The right rear motor of a 250 g quadcopter needs an arm swept well back from the body. With x to the right of the centre line and y aft of frame zero, the motor axis is at (67, 107).

- Motor: 19.9 mm across, M2 on 9 or 12 mm circles, centre hole for the shaft clip. Its foremost screw also holds a brace, which must not shift.
- Foot: printed, slid 1.5 mm inward onto the arm's tip round the motor's two outer screws, and held by the brace's screw.
- Body: two plates 3 mm apart, out to x = 14, with M2 screws through at (10, 39.5) and (10, 48). Another at (0, 34) is shared with the opposite arm, which starts at the centre line.
- Keep clear of a 3.5 mm screw head at (10, 29.25).

It sees 5.6 N of upward thrust and may let the motor rise by about 1.2 mm. Crews replace arms in the field, so it should draw out from between the plates without stripping the body. 300 a year, stocked sheet without carbon fibre, lowest mass.

From root to motor the bar is 75 mm long, so bending sets the material. Phenolic sheet of the same 3 mm would bend about 6 mm. 7075-T6 with a flute beneath bends 1 mm.

The flute is 4 x 2.2 mm and takes out about 1.6 g. At its inner end the remaining section has a modulus of 6.3 mm³, and 5.6 N x 73 mm gives 65 MPa against a yield near 500 MPa. The arm is routed from sheet and anodised.

The root runs to the centre line, where it has half a hole for the shared screw. Because that notch is open, the arm comes out once the brace's screw and its own two are removed and the shared one is slack: first sideways off that screw, then along its own length, past the screw head in front.

On the three-horned pad, radial slots fit both motor circles at the outer screws. The inner place has two separate seats joined by a waist that the screw can't pass, and this fixes the brace.

The part in OpenSCAD (millimetres):

```openscad
// Right rear arm, drawn along x with the motor axis at the origin, its root towards -x and its underside at z = 0.

$fn = 96;
eps = 0.01;

ARM_T = 3;
M2_CLEAR = 2.2;
CORNER = 1;                         // inside corners of routed plates
REAR_POST = [10, 39.5];
REAR_BOLT = [10, 48];               // second screw of a rear arm
CENTRE_BOLT = [0, 34];
REAR_MOTOR = [67, 107, 49.7];       // 4 inch propellers clear each other by 3
REAR_OFFSET = -0.5;
NECK_W = 7;
ROOT_W = 7.8;
REAR_BAR = 75;
MOTOR_R = [4.5, 6];                 // M2 motor patterns: 9 mm circle, 12 mm circle
SLOT_END = 6.4;                     // outer centre of a pad's slots
SLOT_ANGLES = [45, -45];            // the two outer motor screws
BRACE_ANGLE = -135;                 // the inner one, which takes the brace
CUSP_R = 0.2;                       // between the inner screw's two holes
SHAFT_HOLE = 4.8;
HORN = 9.5;                         // corners of the pad's star
WAIST = 6.3;                        // valleys of the star
HORN_R = 0.6;
HORN_END = 11.2;                    // the outer horns are cut square inside the feet
BACK_NECK = -7;                     // where the pad's two edges meet the bar
FRONT_NECK = -8.6;
FLUTE_W = 4;
FLUTE_SKIN = 0.8;
FLUTE_START = 7.5;                  // from the motor axis; it ends where the bar meets the root
BUTT = 0.1;                         // from a root's end to the centre line
ROOT_TIP = 27.8;                    // the frame's y where the two rear roots come to a point
ROOT_BACK = 52;
REAR_ROOT = [[7, ROOT_BACK, 2.5], [7, 42, 3], [3, 38, 2], [BUTT, 38, 0.5], [BUTT, ROOT_TIP, 0.3], [8.8, 32, 5]];

function unit(v) = v / norm(v);
function xy(corner) = [corner[0], corner[1]];
function polar(radius, angle) = radius * [cos(angle), sin(angle)];

// The arc of radius r that rounds the corner p between its neighbours a and b.
function corner_arc(a, p, b, r) =
    let (
        u = unit(a - p),
        v = unit(b - p),
        half = acos(u * v) / 2,
        centre = p + unit(u + v) * r / sin(half),
        first = p + u * r / tan(half) - centre,
        start = atan2(first[1], first[0]),
        sweep = sign(cross(v, u)) * (180 - 2 * half),
        steps = max(1, ceil($fn * abs(sweep) / 360))
    )
    [for (k = [0 : steps]) centre + polar(r, start + sweep * k / steps)];

// A shape of straight sides with a radius at each corner [x, y, radius].
module rounded(corners) {
    n = len(corners);
    polygon([for (i = [0 : n - 1])
        each corner_arc(xy(corners[(i + n - 1) % n]), xy(corners[i]), xy(corners[(i + 1) % n]), corners[i][2])]);
}

// The arm's [u, v] of a point of the frame.
function on_arm(motor, p) =
    let (c = cos(motor[2]), s = sin(motor[2]), x = p[0] - motor[0], y = p[1] - motor[1])
    [x * c + y * s, y * c - x * s];

// Slots for a pad's two outer screws, which span the motor patterns.
module radial_slots(width) {
    for (angle = SLOT_ANGLES)
        hull()
            for (r = [MOTOR_R[0], SLOT_END])
                translate(polar(r, angle)) circle(d = width);
}

// A round hole on each motor pattern. They run into each other, but the screw doesn't pass the waist, so the brace can't slide
module brace_holes() {
    offset(r = -CUSP_R) offset(delta = CUSP_R)
        for (r = MOTOR_R)
            translate(polar(r, BRACE_ANGLE)) circle(d = M2_CLEAR);
}

// Where the square end of a horn cuts the edge that comes from start.
function cut(start, way) =
    let (
        along = start * [1, way],
        share = (HORN_END * sqrt(2) - along) / (2 * HORN - along)
    )
    start + share * (HORN * [1, way] - start);

// Corners of a pad from its front valley round both outer horns to the back of its neck.
function outer_horns(beside) =
    let (front = [0, -WAIST], valley = [WAIST, 0], back = [BACK_NECK, beside + NECK_W / 2])
    [
        [each front, 1.5],
        [each cut(front, -1), HORN_R],
        [each cut(valley, -1), HORN_R],
        [each valley, 1.5],
        [each cut(valley, 1), HORN_R],
        [each cut(back, 1), HORN_R],
        [each back, 4]
    ];

outline = [
    [FRONT_NECK, REAR_OFFSET - NECK_W / 2, CORNER],
    [-HORN, -HORN, HORN_R],
    each outer_horns(REAR_OFFSET),
    [-REAR_BAR, REAR_OFFSET + ROOT_W / 2, 2],
    each [for (corner = REAR_ROOT) [each on_arm(REAR_MOTOR, corner), corner[2]]]
];

module flute() {
    hull()
        for (x = [FLUTE_START + FLUTE_W / 2, REAR_BAR - FLUTE_W / 2])
            translate([-x, REAR_OFFSET]) circle(d = FLUTE_W);
}

difference() {
    linear_extrude(ARM_T)
        difference() {
            rounded(outline);
            radial_slots(M2_CLEAR);
            brace_holes();
            circle(d = SHAFT_HOLE);
            for (bolt = [REAR_POST, REAR_BOLT, CENTRE_BOLT])
                translate(on_arm(REAR_MOTOR, bolt)) circle(d = M2_CLEAR);
        }
    translate([0, 0, -eps])
        linear_extrude(ARM_T - FLUTE_SKIN + eps) flute();
}
```
